One side of an ROV's camera housing needs a plate that joins it to the tilt drive and also ends the travel, 48 degrees up and down from level.

Datum is the tilt axis, x aft, z up. The housing's side covers x = -94 to -32 and z = -72 to 18. It has M5 threads at (-80, 4), (-80, -56) and (-50, -56), and 4 mm dowels at (-50, 4) and (-80, -26). The drive's flange is 56 mm across, with a 16 mm pilot 4 mm long and four M5 threads on a 40 mm circle at 45 degrees. A fixed 8 mm steel pin stands at x = 35, z = 0 and reaches 5.5 mm in from the flange's face. The housing's lid slides out aft, right along the plate's inner face.

The drive can push with 25 N m. Sea water; one a year.

A flat plate does both jobs. I cut it by laser from 6 mm 6061-T6, then mill the pilot bore, dowel hole and slot, where the laser isn't accurate enough, and anodise it black. At 6 mm the pin ends 0.5 mm short of the inner face.

Round the axis is a 60 mm disc that backs the flange. Outside it, a ring out to 43 mm radius is cut away over the pin's travel, and the two ends of the ring are the stops. Their faces lie 4 mm, the pin's radius, behind the 48 degree lines, so the pin meets them flat. At 25 N m it presses with 25 / 0.035 = 710 N, about 16 MPa over the pin's width. The round pin first touches along a line, so a hard stop will leave a small dent.

The flange's screws are countersunk from the inner face, so nothing stands in the lid's way. One dowel has a round hole. The other has a slot that points at the first, which fixes the angle without fighting small errors in spacing.

CAD program (FreeCAD, mm):

```python
"""Stop cheek, drawn flat: x runs aft and y up from the tilt axis, z from the inner face towards the drive."""

from math import cos, radians, sin
import FreeCAD as App
import Part
from FreeCAD import Vector

PLATE_T = 6
TILT_RANGE = 45
STOP_ANGLE = TILT_RANGE + 3
STOP_PIN = (8, 30)
HORN_R = 43
CAMERA_X = (-94, -32)
CAMERA_Z = (-72, 18)
CHEEK_R = 30
CHEEK_SCREWS = [(-80, 4), (-80, -56), (-50, -56)]
CHEEK_PIN, CHEEK_PINS = (4, 12), [(-50, 4), (-80, -26)]        # dowels bring the drive's axle into line
CHEEK_SLOT = (5, 4.02)                                 # length and width: the second dowel stands in a slot that points at the first
FLANGE_BOLT_R = 20
PILOT_R = 8
CLEARANCE = {3: 3.4, 4: 4.5, 5: 5.5, 6: 6.6, 8: 9, 10: 11}
X = Vector(1, 0, 0)
Z = Vector(0, 0, 1)
SIDES = (-1, 1)                                        # lower, upper stop face


def radial(angle):
    return Vector(cos(radians(angle)), sin(radians(angle)), 0)


def circle(r, count, start=0):
    return [radial(start + 360 * k / count) * r for k in range(count)]


def hole(x, y, d):
    return Part.makeCylinder(d / 2, PLATE_T + 2, Vector(x, y, -1))


def countersink(at, m):
    r, sink = CLEARANCE[m] / 2, round(2.24 * m, 1) / 2
    return Part.makeCone(sink + 1, r, sink + 1 - r, at - Z)


def cheek_holes():
    """The flange's screws are sunk in the inner face, so that the camera's lid slides out past them."""
    flange = circle(FLANGE_BOLT_R, 4, 45)
    return ([hole(x, y, CLEARANCE[5]) for x, y in CHEEK_SCREWS]
            + [hole(p.x, p.y, CLEARANCE[5]) for p in flange]
            + [countersink(p, 5) for p in flange]
            + [hole(0, 0, 2 * PILOT_R), hole(*CHEEK_PINS[0], CHEEK_PIN[0])])


def prism(points):
    """A plate from its corners."""
    return Part.Face(Part.makePolygon(points + points[:1])).extrude(Z * PLATE_T)


def rounded(points, r):
    plate = prism([Vector(x, y, 0) for x, y in points])
    return plate.makeFillet(r, [e for e in plate.Edges if e.BoundBox.ZLength > PLATE_T / 2])


def cheek_plate():
    plate = rounded([(CAMERA_X[0] + 2, CAMERA_Z[0] + 4), (CAMERA_X[1] - 4, CAMERA_Z[0] + 4), (10, -18), (0, CAMERA_Z[1]), (CAMERA_X[0] + 2, CAMERA_Z[1])], 6)
    plate = plate.fuse(Part.makeCylinder(HORN_R, PLATE_T))
    apex = X * (-STOP_PIN[0] / 2 / sin(radians(STOP_ANGLE)))
    plate = plate.cut(prism([apex, *[apex + radial(side * STOP_ANGLE) * (2 * HORN_R) for side in SIDES]]))
    # the disc's seam is turned aft, into the plate
    disc = Part.makeCylinder(CHEEK_R, PLATE_T).rotated(Vector(0, 0, 0), Z, 180)
    return plate.fuse(disc).removeSplitter()


def cheek_slot():
    first, second = (Vector(x, y, 0) for x, y in CHEEK_PINS)
    r = CHEEK_SLOT[1] / 2
    a = CHEEK_SLOT[0] / 2 - r
    wire = Part.Wire([
        Part.LineSegment(Vector(-a, -r, 0), Vector(a, -r, 0)).toShape(),
        Part.Arc(Vector(a, -r, 0), Vector(a + r, 0, 0), Vector(a, r, 0)).toShape(),
        Part.LineSegment(Vector(a, r, 0), Vector(-a, r, 0)).toShape(),
        Part.Arc(Vector(-a, r, 0), Vector(-a - r, 0, 0), Vector(-a, -r, 0)).toShape(),
    ])
    slot = Part.Face(wire).extrude(Z * (PLATE_T + 2))
    slot.Placement = App.Placement(second - Z, App.Rotation(X, first - second))
    return slot


result = cheek_plate().cut([cheek_slot()] + cheek_holes()).removeSplitter()
Part.show(result)
```
